- It holds one foot of a carrying handle to the outside of a robot's side panel. Four per robot, 400 a year.
- An M4 × 8 screw comes from inside, through the 1.2 mm panel.
- The handle's foot is 2 mm thick, with a hole 8.2 mm across that has two flats 6.2 mm apart.
- Round the hole's axis the foot is flat for only 6.9 mm; beyond that it bends up into the handle. There is 17 mm of height above the foot.
- When a laden robot is lifted, the handle levers at its foot: about 135 N of pull along the screw and 60 N sideways.
- Hands reach under the handle just here, and no tool can hold the part from outside.

This has to be a nut that holds itself still and is kind to fingers. It is turned from 6061-T6 bar, tapped M4 right through, tumbled and anodised.

The head is 12 mm across, which leaves about 1 mm to the start of the foot's bend. It is 5 mm high, and its rim is rounded to 3.5 mm so that no edge meets the hand.

Below the head is an 8 mm spigot with two flats 6 mm apart. It drops into the foot's hole with 0.2 mm of play and stops the nut from turning while the screw is driven from inside. The spigot is 1.8 mm long, shorter than the 2 mm foot, so the head clamps the foot before the spigot can touch the panel.

Head and spigot give 6.8 mm of thread. The screw reaches 6.6 mm into it and does not stand out of the dome.

The model, in CadQuery:

```python
"""Handle boss. A domed nut for M4."""

import cadquery as cq

BOSS_D, BOSS_H, BOSS_ROUND = 12, 5, 3.5
BOSS_KEY_D = 8
BOSS_FLATS = 6
BOSS_KEY_H = 1.8


def boss_key(play=0):
    flats = cq.Workplane("XY").rect(BOSS_D, BOSS_FLATS + play).extrude(-BOSS_KEY_H)
    return cq.Workplane("XY").circle((BOSS_KEY_D + play) / 2).extrude(-BOSS_KEY_H).intersect(flats)


boss = (
    cq.Workplane("XY")
    .circle(BOSS_D / 2)
    .extrude(BOSS_H)
    .faces(">Z")
    .edges()
    .fillet(BOSS_ROUND)
    .union(boss_key())
    .faces(">Z")
    .workplane(origin=(0, 0, BOSS_H))
    .hole(4)
)

result = boss
```
